Low on a demolition robot's turret, rubble would smash the plastic hood, so the right front and side need a guard that also holds the hood's lower edge. Heights are from the deck, on which it stands; lengths are from the slewing axis. The hood's inner face lies 475.7 mm from the middle and tapers in by about 5° towards the front. Its lower edge is at 67 mm along the side, rises to about 220 mm at 490 mm ahead, and falls again to about 155 mm at the front. Its M6 screws sit 350 mm ahead at 160 mm, and 180 mm behind at 98 mm. In front, a rib 140 mm from the middle slopes from 685 mm ahead at the deck to 835 mm ahead at 153 mm. A rear frame starts 595 mm behind. Three M8 bolts come up through the deck, 340 and 50 mm ahead and 420 mm behind, into tapped lugs that are welded to the guard's inside and draw it down. One per robot, 120 a year.

Steel takes the knocks here, and the hood only has to overlap it. I use 4 mm S235, cut flat and folded, so the guard is made of flat panels with bends between them: a sloping front, a side panel that tapers in with the hood, and a straight side. The bend between the side panels has a 12 mm outside radius. The lower front corner gets 64 mm, so that it glances off rubble.

Along the side the sheet stands 130 mm high. The hood's edge is at 67 mm, so 63 mm lie behind it for the screws. Towards the front the top climbs to almost 230 mm, following the hood's raised edge. From about 490 mm ahead to the front the hood doesn't overlap the sheet: both edges fall together, with 1 mm between them. The front panel slopes along the rib and is welded to it, and the guard's foot is welded to the deck.

Two 8.75 mm holes take self-clinching M6 nuts, so the hood comes off from outside with one key. The sheet ends 595 mm behind the axis, where the rear frame takes over.

CAD program (build123d, mm):

```python
"""Right skirt.

x is the robot's left, -y its front, and the origin lies on the ground under the slewing axis, so the deck's top is at z = 630.
"""

import math
from typing import NamedTuple
from build123d import *

class Eye(NamedTuple):
    """A round end of a plate: the outline runs round this circle."""
    x: float
    y: float
    r: float


CLINCH = 8.75
BEND_R = {2: 3, 3: 6, 4: 8, 5: 10, 6: 14, 8: 18, 10: 24, 12: 36}  # inside radius for each thickness
DECK_Z = 605
DECK_T = 25
FLOOR = DECK_Z + DECK_T
HOOD_X = 480
SLOT_X = 140
HOOD_FRONT = (-850, 785)
HOOD_LEAN = 10.5
HOOD_DRAFT = 3
HOOD_WALL = 4.3
HOOD_CORNER = 445
HOOD_CREASE = 420
HOOD_SCREWS = [(-350, 790), (180, 728)]
SKIRT_T = 4
SKIRT_FOOT = -685
SKIRT_END = 595


def polar(r, angle, about=(0, 0)):
    return (about[0] + r * math.cos(math.radians(angle)), about[1] + r * math.sin(math.radians(angle)))


def turned(point, angle, about=(0, 0)):
    """A point of a link that starts at about and points along angle."""
    return polar(point[1], angle + 90, polar(point[0], angle, about))


def heading(a, b):
    return math.degrees(math.atan2(b[1] - a[1], b[0] - a[0]))


def run(points, closed=True):
    """Lines and arcs, anticlockwise, through corners (x, y), rounded corners (x, y, radius) and Eyes."""
    reach = [p.r if isinstance(p, Eye) else 0 for p in points]
    count, lines = len(points), []
    for k in range(count if closed else count - 1):
        a, b, ra, rb = points[k], points[(k + 1) % count], reach[k], reach[(k + 1) % count]
        way = heading(a, b) - math.degrees(math.asin((rb - ra) / math.dist(a[:2], b[:2])))
        lines.append([polar(ra, way - 90, a), polar(rb, way - 90, b), way])
    arcs = {}
    for k in range(0 if closed else 1, len(lines)):
        p, before, after = points[k], lines[k - 1], lines[k]
        turn = (after[2] - before[2]) % 360
        if reach[k]:
            arcs[k] = polar(p.r, before[2] - 90 + turn / 2, p)
        elif len(p) > 2 and p[2]:
            turn -= 360 * (turn > 180)
            side, back = math.copysign(90, turn), p[2] * math.tan(math.radians(abs(turn) / 2))
            before[1], after[0] = polar(-back, before[2], p), polar(back, after[2], p)
            arcs[k] = polar(p[2], before[2] - side + turn / 2, polar(p[2], before[2] + side, before[1]))
    edges = []
    for k, (a, b, _) in enumerate(lines):
        if k in arcs:
            edges.append(Edge.make_three_point_arc(lines[k - 1][1], arcs[k], a))
        if math.dist(a, b) > 1e-6:
            edges.append(Edge.make_line(a, b))
    return Wire(edges)


def shape(points):
    """The face inside an outline."""
    face = Face(run(points))
    return face if face.normal_at().Z > 0 else -face


def prism(points, plane, start, end):
    return Solid.extrude(plane.offset(start) * shape(points), plane.z_dir * (end - start))


def pieces_of(result):
    return list(result.faces()) if result else []


def thickened(skin, thickness, point, way, keep, cuts=()):
    """Trims a folded skin and gives it its thickness, toward way at point."""
    faces = [kept for face in skin.faces() for kept in pieces_of(face & keep)]
    skin = Shell([kept for face in faces for kept in (pieces_of(face.cut(*cuts)) if cuts else [face])])
    flat = min(skin.faces().filter_by(GeomType.PLANE), key=lambda f: abs((f.center() - point).dot(f.normal_at())) + 1 - abs(f.normal_at().dot(way)))
    with BuildPart() as part:
        add(Solid.thicken(skin, math.copysign(thickness, flat.normal_at().dot(way))))
    return part.part


def rod(d, start, way, length):
    return Solid.make_cylinder(d / 2, length, Plane(origin=start, z_dir=way))


X = (1, 0, 0)
LOBE = Plane(origin=(0, *HOOD_FRONT), x_dir=X, z_dir=(0, *polar(1, 90 + HOOD_LEAN)))  # left, back, up the leaning front
HOOD_IN = HOOD_X - HOOD_WALL
SWEEP = math.tan(math.radians(HOOD_DRAFT))


def lobe_front(x, inset):
    return inset + (x - 290) * SWEEP


def lobe_point(back, up):
    """A point of the lobe in side view, as (y, z)."""
    return turned((back, up), HOOD_LEAN, HOOD_FRONT)


SKIRT_HEAD = lobe_point(12, -1)


def make_left_skirt():
    inset = HOOD_WALL + 1.5
    corner = [(HOOD_CORNER - inset, lobe_front(HOOD_CORNER, inset)), (HOOD_IN, HOOD_CREASE + 18)]
    slope = (corner[1][0] - corner[0][0]) / (corner[1][1] - corner[0][1])
    plan = [(0, -300), (corner[0][0] - slope * (300 + corner[0][1]), -300), (*corner[1], BEND_R[SKIRT_T] + SKIRT_T), (HOOD_IN, 2000), (0, 2000)]
    foot = (SKIRT_FOOT, FLOOR)
    with BuildPart() as form:
        add(prism(plan, LOBE, -600, 300))
        add(prism([polar(60, heading(SKIRT_HEAD, foot), foot), (900, 580), (900, 1000), (-700, 1000), polar(60, heading(foot, SKIRT_HEAD), SKIRT_HEAD)], Plane.YZ, 0, 600), mode=Mode.INTERSECT)
        fillet(max((e for e in form.edges() if e.center().X > 400 and e.center().Y < -700), key=lambda e: -e.center().Z), 64)
    peak = lobe_point(380, -1)
    keep = prism([(-900, FLOOR), (SKIRT_END, FLOOR), (SKIRT_END, 760), (-250, 760, 30), (-370, 860, 10), peak, lobe_point(-30, -1)], Plane.YZ, SLOT_X, 600)
    return thickened(form.part, SKIRT_T, Vector(HOOD_IN, 0, 700), Vector(-1, 0, 0), keep, [rod(CLINCH, (HOOD_X - 20, *at), X, 30) for at in HOOD_SCREWS])


part = make_left_skirt()
about = Plane.YZ

with BuildPart() as hand:
    add(part.mirror(about))

result = hand.part
```
